Two identical wires, one turned half a turn from the other about the globe's axis, protect a lantern's glass and hold it on its plate. Design the wire; we need 400,000 a year.

The datum is the underside of the plate, on the axis. The plate's flange has its top face at 4 mm. Each wire ends in two 1.76 mm holes there, at x = −33.5, y = ±15.5 mm, where it is brazed. The glass stands 0.3 mm up; it is 67 mm across at the foot, 94 mm at 35 mm and 90 mm at 62 mm, and it weighs 1.5 N.

When the plate is swung back 84 degrees for cleaning, the glass must stay put, yet a hand must be able to pull it out upward. The wires cross in front and behind, and may not clash. Frame tubes leave 51 mm to each side of the axis.

The wire has to spring a little and be brazed, so I take 1.6 mm mild steel, painted black after brazing. The wire former makes it in one run of arcs.

From its feet on one side it climbs round the belly, crosses the other wire 39.5 mm up, and closes in a bow on the far side, 72 mm up. So the pair surrounds the glass with only four feet. The bow is 47.3 mm from the axis at its outside, clear of the tubes.

Above the belly the glass narrows. There both flanks of the wire are formed slightly inside the glass's surface, so the glass springs them outward. The two wires press from opposite sides and keep the glass down; a firm pull spreads them.

At one crossing the wire runs at a radius of 48 mm, at the other at 49.7 mm. Each wire therefore passes inside the other once and outside it once, with 0.1 mm between them along the radius. But both wires slant there, so at the closest only 0.02 mm is left, and paint alone fills that. Before the wire is made, its outer crossing must go out from 49.7 to 50.2 mm, which leaves 0.5 mm; the flanks still press on the glass. That alone would bring the wire against the glass under the belly, so its low points, 20.5 mm up, must go out too, from y = ±38 to ±38.5 mm, which leaves 0.4 mm there. Each foot comes down to the flange at a slant, as drawn 33 degrees on one side and 36 on the other, and turns down through its hole.

The part in OpenSCAD (millimetres):

```openscad
// Guard wire.

$fn = 96;
arc_step = 2;  // degrees between the sections along a bend

play = 0.1;  // between the two wires where they cross, along the radius
plate_h = 4;
guard_d = 1.6;
guard_foot = [-33.5, 15.5];
guard_run = 10;
guard_bends = [30, 2];
guard_top = [46.5, 0, 72];
guard_flank = [33, 32, 62.5];  // the flanks press on the glass above its belly
guard_low = [-23, 38, 20.5];
guard_cross_r = 48;  // of the inner wire
guard_cross_z = 39.5;

function unit(v) = v / norm(v);
function last(list) = list[len(list) - 1];
function tail(list) = [for (i = [1 : len(list) - 1]) list[i]];

// A path is a list of [point, heading].
function tangent_arc(start, heading, end) =
    let (
        chord = end - start,
        side = unit(chord - (chord * heading) * heading),
        r = (chord * chord) / (2 * (chord * side)),
        angle = 2 * atan2(chord * side, chord * heading),
        steps = ceil(angle / arc_step)
    )
    [for (i = [0 : steps])
        let (a = angle * i / steps)
        [start + r * (sin(a) * heading + (1 - cos(a)) * side),
         cos(a) * heading + sin(a) * side]];

// Straights through the corners, joined by arcs.
function rounded(corners, radii) =
    let (
        bends = [for (i = [0 : len(radii) - 1])
            let (
                corner = corners[i + 1],
                u = unit(corner - corners[i]),
                v = unit(corners[i + 2] - corner),
                reach = radii[i] * tan(acos(u * v) / 2)
            )
            each tangent_arc(corner - u * reach, u, corner + v * reach)]
    )
    concat(bends, [[last(corners), last(bends)[1]]]);

function guard_half(cross_r) =
    let (
        crossing = [0, cross_r, guard_cross_z],
        foot = [guard_foot[0], guard_foot[1], plate_h + guard_d / 2],
        foot_end = [guard_foot[0], guard_foot[1], plate_h / 2],
        upper = tangent_arc(guard_top, [0, 1, 0], guard_flank),
        middle = tangent_arc(guard_flank, last(upper)[1], crossing),
        lower = tangent_arc(crossing, last(middle)[1], guard_low),
        corner = guard_low + last(lower)[1] * guard_run
    )
    concat(upper, tail(middle), tail(lower),
           rounded([guard_low, corner, foot, foot_end], guard_bends));

// The same path on the other side of the XZ plane, run from its end to its start.
function mirrored_back(path) =
    [for (i = [len(path) - 1 : -1 : 0])
        let (p = path[i][0], t = path[i][1])
        [[p[0], -p[1], p[2]], [-t[0], t[1], -t[2]]]];

// Each wire passes inside the other at one crossing, and outside it at the other.
function guard_path() =
    concat(mirrored_back(guard_half(guard_cross_r)),
           tail(guard_half(guard_cross_r + guard_d + play)));

// Turns u along with a heading, without twist.
function turned(u, from, to) = u - (u * to) / (1 + from * to) * (from + to);

// Round wire along a path; side is square to the first heading.
module wire(path, d, side) {
    n = $fn;
    count = len(path);
    sides = [for (i = 0, u = side;
                  i < count;
                  i = i + 1, u = i < count ? turned(u, path[i - 1][1], path[i][1]) : u) u];

    points = [for (i = [0 : count - 1])
        let (u = sides[i], v = cross(path[i][1], u))
        for (j = [0 : n - 1])
            let (a = 360 * j / n)
            path[i][0] + d / 2 * (cos(a) * u + sin(a) * v)];

    skin = [for (i = [0 : count - 2], j = [0 : n - 1])
        let (
            k = (j + 1) % n,
            a = i * n + j,
            b = a + n,
            c = (i + 1) * n + k,
            e = i * n + k
        )
        each [[a, b, c], [a, c, e]]];

    start_cap = [for (j = [0 : n - 1]) j];
    end_cap = [for (j = [n - 1 : -1 : 0]) (count - 1) * n + j];

    polyhedron(points, concat([start_cap], skin, [end_cap]), convexity = 6);
}

wire(guard_path(), guard_d, [1, 0, 0]);
```
